The round base of a floor-mounted robot is open underneath, and this part closes it against dust and splashes and carries a coil of cable weighing under 10 kg. Taking the floor as zero and the swivel axis as centre, it sits against a downward-facing ring in the iron base, 14 mm up, 410 mm across inside and lying in a recess 458 mm across; nothing may touch the floor. On top stands a cable bracket with a 4 mm foot, held by two M6 x 10 screws at (−101, 6) and (−101, 66) mm, and 400 are needed a year.

The job is a flat lid with a few holes, so I cut it by laser from S235 sheet, tap it in a jig and powder coat it. At 456 mm across it drops into the 458 mm recess with 1 mm all round.

The sheet is 6 mm thick, which gives the bracket's two M6 threads a full diameter of steel without weld nuts. The bracket's screws then end flush with the underside.

Six M6 screws on a 436 mm circle hold it from below, near the middle of the ring face. The plate's underside is 8 mm above the floor and the screw heads are 6 mm high, so they clear the floor by 2 mm and need no countersinks. A dry joint would leak between screws 218 mm apart, so a bead of liquid gasket goes on the ring face inside them, and thread lock seals the bracket's two through threads.

CAD program (build123d, mm):

```python
"""Floor plate."""

import math
from typing import NamedTuple
from build123d import *

class Bolts(NamedTuple):
    """Cap screws M d x length. The heads bear on seat, sunk so deep; the thread begins grip below it."""
    d: float
    length: float
    seat: Plane
    spots: list
    grip: float
    sunk: float = 0


class Holes(NamedTuple):
    """Plain holes from face down; blind ones end in the drill's point."""
    d: float
    depth: float
    face: Plane
    spots: list
    reamed: bool = False
    blind: bool = False


class Seat(NamedTuple):
    """A machined round, from its floor up. A fit is finished to H7 and has a lead-in at its mouth; an island stays standing; a back seat is cut from behind."""
    floor: Plane
    d: float
    height: float
    fit: bool = False
    island: float = 0
    back: bool = False


class Flat(NamedTuple):
    """A milled rectangle, from its floor up."""
    floor: Plane
    length: float
    width: float
    height: float


class Sheet(NamedTuple):
    """A plate on home; each flange is (corner, next corner, angle, straight length), bent on this inside radius."""
    home: Plane
    thick: float
    corners: list
    flanges: list = []
    radius: float = 4


def on_x(x, y=0, z=0, way=1):
    return Plane((x, y, z), x_dir=(0, 1, 0), z_dir=(way, 0, 0))


def on_y(y, x=0, z=0, way=1):
    return Plane((x, y, z), x_dir=(1, 0, 0), z_dir=(0, way, 0))


def on_z(z, x=0, y=0, way=1):
    return Plane((x, y, z), x_dir=(1, 0, 0), z_dir=(0, 0, way))


def spun(plane, angle):
    return Plane(plane.location * Rot(0, 0, angle))


def polar(r, angle, about=(0, 0)):
    return about[0] + r * math.cos(math.radians(angle)), about[1] + r * math.sin(math.radians(angle))


def ring(d, count, first=0):
    return [polar(d / 2, first + 360 * k / count) for k in range(count)]


def grid(xs, ys):
    return [(x, y) for x in xs for y in ys]


def clamp_bolts(home):
    return Bolts(4, 6, home.offset(CLAMP_T), grid((0,), (-CLAMP_PITCH / 2, CLAMP_PITCH / 2)), CLAMP_T)


PITCH = {3: 0.5, 4: 0.7, 5: 0.8, 6: 1, 8: 1.25, 10: 1.5, 12: 1.75, 16: 2}
TAP_DRILL = {3: 2.5, 4: 3.3, 5: 4.2, 6: 5, 8: 6.8, 10: 8.5, 12: 10.2, 16: 14}
CLEARANCE = {3: 3.4, 4: 4.5, 5: 5.5, 6: 6.6, 8: 9, 10: 11, 12: 13.5, 16: 17.5}  # ISO 273 medium
COUNTERBORE = {4: 8, 5: 10, 6: 11, 8: 15, 10: 20, 12: 20, 16: 26}
LEAD = 0.8
CUTTER_R = 10.5
CENTRE = [(0, 0)]
BASE_REAR = -447
GASKET_T = 1
PANEL_T = 4
PANEL_X = BASE_REAR - GASKET_T - PANEL_T
FLOOR_Z, FLOOR_PLATE_D, FLOOR_PLATE_T = 14, 456, 6  # closes the drum and carries the harness's coil
FLOOR_PLATE_BOLTS = Bolts(6, 12, on_z(FLOOR_Z - FLOOR_PLATE_T, way=-1), ring(436, 6), FLOOR_PLATE_T)
CLAMP_T = 2
CLAMP_PITCH = 62
BRACKET_T = 4
GUARD_CLAMPS = [on_y(-273, 22, 422), spun(on_y(-273, 192, 470), -70)]
BRACKET_HOME = Plane((-125, 36, FLOOR_Z), x_dir=(0, -1, 0), z_dir=(-1, 0, 0))
BRACKET_BOLTS = Bolts(6, 10, Plane(BRACKET_HOME.location * on_y(BRACKET_T, 0, -24).location), grid((-30, 30), (0,)), BRACKET_T)
TRUNK_CLAMP = Plane(BRACKET_HOME.location * Pos(36, 66, BRACKET_T))
STRAP_CLAMP = spun(on_z(440, -303, -100), -90)
SUPPORT_Y = -256
SUPPORT_CLAMPS = [spun(on_y(SUPPORT_Y - BRACKET_T, 0, z, -1), 90) for z in (335, 785)]
BRACKET_ANGLE, BRACKET_OFF, BRACKET_PAD_R = 122, -25, 176  # of another bracket, on the robot's elbow; not used for this plate
ELBOW_BRACKET_HOME = Plane(Rot(0, 90 - BRACKET_ANGLE, 0) * on_x(BRACKET_OFF).location)  # u along the elbow's axis, v away from it
BRACKET_NOTCH = [(-104, 206, 6), (-90, 226, 8), (-54, 226, 8), (-40, 206, 6)]
ELBOW_BRACKET = Sheet(ELBOW_BRACKET_HOME, 5, [(-8, BRACKET_PAD_R + 13), (96, BRACKET_PAD_R + 13), (96, 206, 6), (165, 206, 8), (165, 262, 20), (90, 315, 30), (-165, 315, 60),
                                              (-276, 205, 20), (-276, 135, 10), (-180, 135, 10), (-180, 206, 10), *BRACKET_NOTCH, (-8, 206, 6)], [(0, 1, 90, 32)], 8)
ELBOW_CLAMPS = [Plane(ELBOW_BRACKET_HOME.location * Pos(u, v, ELBOW_BRACKET.thick) * Rot(0, 0, angle)) for u, v, angle in ((-226, 180, 58), (-50, 268, 0))]
MAIN_SOCKET = on_x(PANEL_X, 120, 112, -1)
MAIN_SOCKET_BOLTS = Bolts(4, 8, MAIN_SOCKET.offset(4), grid((-16, 16), (-65, 65)), 4)
USER_HOLES = grid((-17.45, 17.45), (-17.45, 17.45))
BLANK = Sheet(Plane.XY, 2, [(-22, -22, 4), (22, -22, 4), (22, 22, 4), (-22, 22, 4)])  # over the places for optional sockets
BLANK_HOMES = [on_x(PANEL_X, 72, 178, -1), on_x(PANEL_X, 204, 192, -1)]
BLANK_BOLTS = [Bolts(4, 6, home.offset(BLANK.thick), grid((-16, 16), (-16, 16)), BLANK.thick) for home in BLANK_HOMES]
USER_SOCKETS = [on_x(PANEL_X, 190, 125, -1), Plane(ELBOW_BRACKET_HOME.location * Pos(132, 232, 0) * Rot(180, 0, 0))]
USER_SOCKET_BOLTS = [Bolts(4, 8, home.offset(4), USER_HOLES, 4) for home in USER_SOCKETS]
BATTERY_HOME = on_x(PANEL_X + PANEL_T, -150, 78)
BATTERY_BOLTS = Bolts(4, 6, BATTERY_HOME.offset(2), grid((-36, 36), (0,)), 2)


def outline(corners, plane=Plane.XY):
    """A sketch through corners (u, v) or (u, v, radius)."""
    sense = sum(a[0] * b[1] - a[1] * b[0] for a, b in zip(corners, corners[1:] + corners[:1]))
    with BuildSketch(plane) as sketch:
        Polygon(*[corner[:2] for corner in corners[::1 if sense > 0 else -1]], align=None)
        for radius in sorted({corner[2] for corner in corners if corner[2:]}):
            fillet([v for v in sketch.vertices() if any(c[2:] == (radius,) and math.dist(c[:2], (v.X, v.Y)) < 1e-4 for c in corners)], radius)
    return sketch.sketch


def oblong(u0, u1, v0, v1, *radius):
    return [(u0, v0, *radius), (u1, v0, *radius), (u1, v1, *radius), (u0, v1, *radius)]


def turned(profile, plane=Plane.XY, mode=Mode.ADD):
    """Revolves (r, z) corners about the plane's normal."""
    revolve(outline(profile, Plane(plane.origin, plane.x_dir, -plane.y_dir)), Axis(plane.origin, plane.z_dir), mode=mode)


def prism(corners, plane, z0, z1, mode=Mode.ADD):
    extrude(outline(corners, plane.offset(z0)), z1 - z0, dir=plane.z_dir, mode=mode)


def within(plane, home):
    """A plane of the link, as the piece on home sees it."""
    return Plane(home.location.inverse() * plane.location)


def point_of(d):
    """Length of a 140 degree drill point."""
    return d / 2 * math.tan(math.radians(20))


def thread_depth(bolts):
    return bolts.length + 2 * PITCH[bolts.d]


def drill_depth(bolts):
    return thread_depth(bolts) + 2 * PITCH[bolts.d]


def clearance_outline(bolts):
    """A clearance hole with its counterbore."""
    r, top = CLEARANCE[bolts.d] / 2, COUNTERBORE[bolts.d] / 2
    return [(0, -bolts.grip), (r, -bolts.grip), *([(r, 0), (top, 0), (top, bolts.sunk), (0, bolts.sunk)] if bolts.sunk else [(r, 0), (0, 0)])]


def thread_outline(bolts):
    """A tapped hole: the thread at its major diameter, then the tap drill and its point."""
    r, core, end, floor = bolts.d / 2, TAP_DRILL[bolts.d] / 2, -thread_depth(bolts), -drill_depth(bolts)
    return [(0, floor - point_of(2 * core)), (core, floor), (core, end), (r, end), (r, -bolts.grip), (0, -bolts.grip)]


def cut_outline(cut):
    r = cut.d / 2
    if isinstance(cut, Holes):
        return [(0, -cut.depth - cut.blind * point_of(cut.d)), (r, -cut.depth), (r, 0), (0, 0)]
    mouth = [(r, cut.height - LEAD), (r + LEAD, cut.height)] if cut.fit else [(r, cut.height)]
    return [(cut.island / 2, 0), (r, 0), *mouth, (cut.island / 2, cut.height)]


def cutters(profile, face, spots=CENTRE):
    with BuildPart() as tool:
        turned(profile)
    return [tool.solid().moved(face.location * Pos(u, v, 0)) for u, v in spots]


def machine(cuts=(), cleared=(), tapped=(), home=Plane.XY):
    """Takes flats, seats, plain holes, clearance holes and threads from the part in hand."""
    tools = []
    for cut in cuts:
        if isinstance(cut, Flat):
            with BuildPart(mode=Mode.PRIVATE) as flat:
                prism(oblong(-cut.length / 2, cut.length / 2, -cut.width / 2, cut.width / 2, CUTTER_R), cut.floor, 0, cut.height)
            tools.append(flat.solid())
        else:
            tools += cutters(cut_outline(cut), cut.floor) if isinstance(cut, Seat) else cutters(cut_outline(cut), cut.face, cut.spots)
    for patterns, hole in ((cleared, clearance_outline), (tapped, thread_outline)):
        tools += [tool for bolts in patterns for tool in cutters(hole(bolts), bolts.seat, bolts.spots)]
    with Locations(home.location.inverse()):
        add(tools, mode=Mode.SUBTRACT)


def round_piece(profile, home=Plane.XY, **work):
    with BuildPart() as piece:
        turned(profile)
        machine(home=home, **work)
    return piece.part


def local(bolts, home):
    return bolts._replace(seat=within(bolts.seat, home))


SHEET_THREADS = {
    "floor plate": [BRACKET_BOLTS],
    "connector panel": [MAIN_SOCKET_BOLTS, USER_SOCKET_BOLTS[0], *BLANK_BOLTS],
    "battery cover": [BATTERY_BOLTS],
    "guard": [*map(clamp_bolts, GUARD_CLAMPS)],
    "cable bracket": [local(clamp_bolts(TRUNK_CLAMP), BRACKET_HOME)],
    "strap": [clamp_bolts(STRAP_CLAMP)],
    "support": [*map(clamp_bolts, SUPPORT_CLAMPS)],
    "elbow bracket": [*map(clamp_bolts, ELBOW_CLAMPS), USER_SOCKET_BOLTS[1]]}

result = round_piece(oblong(0, FLOOR_PLATE_D / 2, FLOOR_Z - FLOOR_PLATE_T, FLOOR_Z), cleared=[FLOOR_PLATE_BOLTS], tapped=SHEET_THREADS['floor plate'])
```
